We need the rotating housing of a geared hub motor in a spoked wheel, 120 a year. It carries the inner spokes and encloses the gears.

All positions run outward from the tyre's middle plane:
- Cover: butts at -42, with a spigot of 142.9 diameter, 4.5 long, carrying an O-ring; six M4 screws on a 152 circle, the first at 10°.
- Rotor rim: 142 diameter, at -13 to -11. It turns faster than the shell, and a 0.5 gap round it must hold back grease.
- Ring gear: 126 diameter, from -2 to 9; six M4 threads on a 116 circle, the first at 30°.
- Planet wheels: they reach a 140 diameter, from -10 to -3.
- Planet carrier: 98 diameter, reaching 15.3.
- Nose: seats at 20, with a spigot of 46 diameter, 3.5 long; six M3 threads on a 54 circle.
- Spokes: 18, 2 mm thick, bent for a 3 mm flange, on a 168 circle at -28 to -25.
- Loads: 30 N m and 157 N of wheel load, with jolts. Rain and mud outside.

Every interface here is round and shares one axis, so the shell is turned from 6061-T6 bar, then drilled and powder-coated outside. The bore, the seats, the joint faces and the threads are masked: 0.06 mm of powder would take 0.12 mm off the bore, where the cover has only 0.1 mm of play.

The bore is 143 mm. It centres the cover, gives the O-ring its track and leaves the 0.5 mm gap round the rotor. Outside it the wall is 3.5 mm. At the mouth it thickens to 162 mm diameter, which leaves 2.5 mm of metal between the M4 threads and the bore.

The ring gear sits in a 126 mm seat against a shoulder. Six countersunk screws pass through 11 mm of metal there; 30 N m puts only 30 / (6 × 0.058) = 86 N on each. The end wall is 3.5 mm thick and takes the nose's spigot. The nose's screws enter from inside, so no heads show there. The nose's face and the ring gear's screws are set in sealant, which keeps rain out of the gears.

The spoke flange is 3 mm thick to suit the bends. It reaches 5 mm beyond the hole circle, leaving 3.7 mm outside each 2.6 mm hole.

The model, in build123d:

```python
"""Hub shell."""

from math import cos, radians, sin
from build123d import *

CLEAR = {3: 3.4, 4: 4.5, 5: 5.5, 6: 6.6, 8: 9, 12: 12.2}  # clearance holes
COVER_TAP = 8.5
SINK = {3: 6.9, 4: 9.2}  # countersinks for ISO 10642
SPOKES = 36
SPOKE_HOLE = 2.6
FLANGE_T = 3
FLANGES = {"inner": dict(r=84, z=-28, cross=1, first=0, side=-1), "outer": dict(r=37, z=31, cross=2, first=10, side=1)}
MOUTH_Z = -42
HUB_R, HUB_BORE_R, HUB_RIM_R, HUB_SCREW_R, HUB_END, HUB_END_R, HUB_WALL = 75, 71.5, 81, 76, 20, 67, 3.5
NOSE_PILOT_R = 23
NOSE_SCREW_R = 27
RING_Z, RING_W, RING_R, RING_SCREW_R = -2, 11, 63, 58


def polar(r, angle):
    return r * cos(radians(angle)), r * sin(radians(angle))


def bolt_circle(r, count, first=0):
    return [polar(r, first + 360 * k / count) for k in range(count)]


def chamfered(outline):
    """An outline of (r, z) or (r, z, chamfer), with its chamfers worked out."""
    points = []
    for before, here, after in zip(outline[-1:] + outline, outline, outline[1:] + outline[:1]):
        corner = Vector(here[:2])
        points += [corner + (Vector(p[:2]) - corner).normalized() * here[2] for p in (before, after)] if len(here) > 2 else [corner]
    return [(p.X, p.Y) for p in points]


def half_section(outline):
    """The sketch that a turned piece is revolved from."""
    with BuildSketch(Plane.XZ) as section:
        Polygon(*chamfered(outline), align=None)
    return section.sketch


def circles(plane, places, d):
    with BuildSketch(plane) as sketch:
        with Locations(*places):
            Circle(d / 2)
    return sketch.sketch


def level(z):
    return Plane.XY.offset(z)


def spoke_holes(flange):
    return bolt_circle(FLANGES[flange]["r"], SPOKES // 2, FLANGES[flange]["first"])


INNER_FLANGE_Z = FLANGES["inner"]["z"]
HUB_FLOOR = HUB_END - HUB_WALL
COVER_SCREWS, RING_SCREWS, NOSE_SCREWS = bolt_circle(HUB_SCREW_R, 6, 10), bolt_circle(RING_SCREW_R, 6, 30), bolt_circle(NOSE_SCREW_R, 6)
SHELL_OUTLINE = [(HUB_BORE_R, MOUTH_Z, 1), (HUB_RIM_R, MOUTH_Z, 0.5), (HUB_RIM_R, INNER_FLANGE_Z), (FLANGES["inner"]["r"] + 5, INNER_FLANGE_Z, 0.5),
                 (FLANGES["inner"]["r"] + 5, INNER_FLANGE_Z + FLANGE_T, 0.5), (HUB_R, INNER_FLANGE_Z + FLANGE_T), (HUB_R, RING_Z + 4), (HUB_END_R, HUB_END),
                 (NOSE_PILOT_R, HUB_END, 0.5), (NOSE_PILOT_R, HUB_FLOOR), (RING_SCREW_R - 6, HUB_FLOOR), (RING_SCREW_R - 6, RING_Z + RING_W),
                 (RING_R, RING_Z + RING_W), (RING_R, RING_Z + 3, 0.5), (HUB_BORE_R - 2, RING_Z + 3), (HUB_BORE_R, RING_Z)]

with BuildPart() as shell:
    revolve(half_section(SHELL_OUTLINE), Axis.Z)
    extrude(circles(level(INNER_FLANGE_Z), spoke_holes("inner"), SPOKE_HOLE), FLANGE_T, mode=Mode.SUBTRACT)
    extrude(circles(level(MOUTH_Z), COVER_SCREWS, 4), COVER_TAP, mode=Mode.SUBTRACT)
    with Locations(*[(x, y, HUB_END) for x, y in RING_SCREWS]):
        CounterSinkHole(CLEAR[4] / 2, SINK[4] / 2, HUB_END - RING_Z - RING_W, 90)
    with Locations(*[Pos(x, y, HUB_FLOOR) * Rot(180, 0, 0) for x, y in NOSE_SCREWS]):
        CounterSinkHole(CLEAR[3] / 2, SINK[3] / 2, HUB_WALL, 90)

result = shell.part
```
